- Carries the shaft of an overhung mitre gear in a robot's wrist, and lines up the wrist with the arm.
- Datum: wrist centre; distances run back along the shaft.
- Shaft: two ball bearings, 35 × 62 × 14, from 86 to 100 and from 208 to 222.
- Wrist body, aluminium: bore Ø104.06 from 170 to 210, then Ø136.06 to its face at 218. Four M5 threads on Ø120 in the step at 210. Ahead of 170 the room is Ø105.
- Arm's adapter: meets the body at 218, with a recess Ø136, 4.5 deep.
- Gear force at peak 1.2 kN, acting 39 mm from the datum.
- Grease inside; the wrist is taken off for service.
- Sixty a year.

Both bearings must share one axis, and the gear sets its mesh by them. One turned sleeve gives both seats, where boring them in the deep casting would not be as sure. The overhung gear loads the nearer bearing with 1.2 × (1 + 54 / 122) = 1.7 kN, which steel seats hold better than warm aluminium. C45 hollow bar does it without hardening.

Both seats are Ø61.98, for a light press on the outer rings. Between them the bore is Ø55, and its two shoulders set the bearings apart. The front part is Ø78, an 8 mm wall round the bearing.

A Ø103.96 length centres the sleeve in the body. The Ø135.96 collar stands 4 mm out of the body's face and enters the adapter, so one piece centres both sides of the joint. It stops 0.5 mm short of the adapter's floor, and the flanges close first. The four M5 heads are sunk in the collar for the same reason.

The model, in CadQuery:

```python
"""Bearing sleeve."""

import cadquery as cq

BREAK = 0.5
PILOT_PLAY = 0.04
CLEAR = 5.5  # M5
SEAT_D, SEAT_WIDE = 62 - 0.02, 14  # 6007, N7
BORE = 55
A5_PINION_BACK = 86
COLLAR_D, COLLAR, SLEEVE_SEAT = 136, (210, 222), (104, 170)  # the bearing sleeve, screwed into the wrist body behind its centre

low, high = A5_PINION_BACK, COLLAR[1]
shoulder = SLEEVE_SEAT[1] + 2
body_r = 78 / 2
pilot_r = (SLEEVE_SEAT[0] - PILOT_PLAY) / 2
collar_r = (COLLAR_D - PILOT_PLAY) / 2
seat_r = SEAT_D / 2
bore_r = BORE / 2

# The half section, with its outer corners chamfered: up the outside, down the inside.
section = [
    (body_r - BREAK, low),
    (body_r, low + BREAK),
    (body_r, shoulder),
    (pilot_r - BREAK, shoulder),
    (pilot_r, shoulder + BREAK),
    (pilot_r, COLLAR[0]),
    (collar_r - BREAK, COLLAR[0]),
    (collar_r, COLLAR[0] + BREAK),
    (collar_r, high - BREAK),
    (collar_r - BREAK, high),
    (seat_r + BREAK, high),
    (seat_r, high - BREAK),
    (seat_r, high - SEAT_WIDE),
    (bore_r + BREAK, high - SEAT_WIDE),
    (bore_r, high - SEAT_WIDE - BREAK),
    (bore_r, low + SEAT_WIDE + BREAK),
    (bore_r + BREAK, low + SEAT_WIDE),
    (seat_r, low + SEAT_WIDE),
    (seat_r, low + BREAK),
    (seat_r + BREAK, low),
]

result = (
    cq.Workplane("XZ")
    .polyline(section)
    .close()
    .revolve(360, (0, 0, 0), (0, 1, 0))
    .faces(">Z")
    .workplane(origin=(0, 0, high))
    .polarArray(120 / 2, 45, 360, 4)
    .cboreHole(CLEAR, 10, 5.5)
)
```
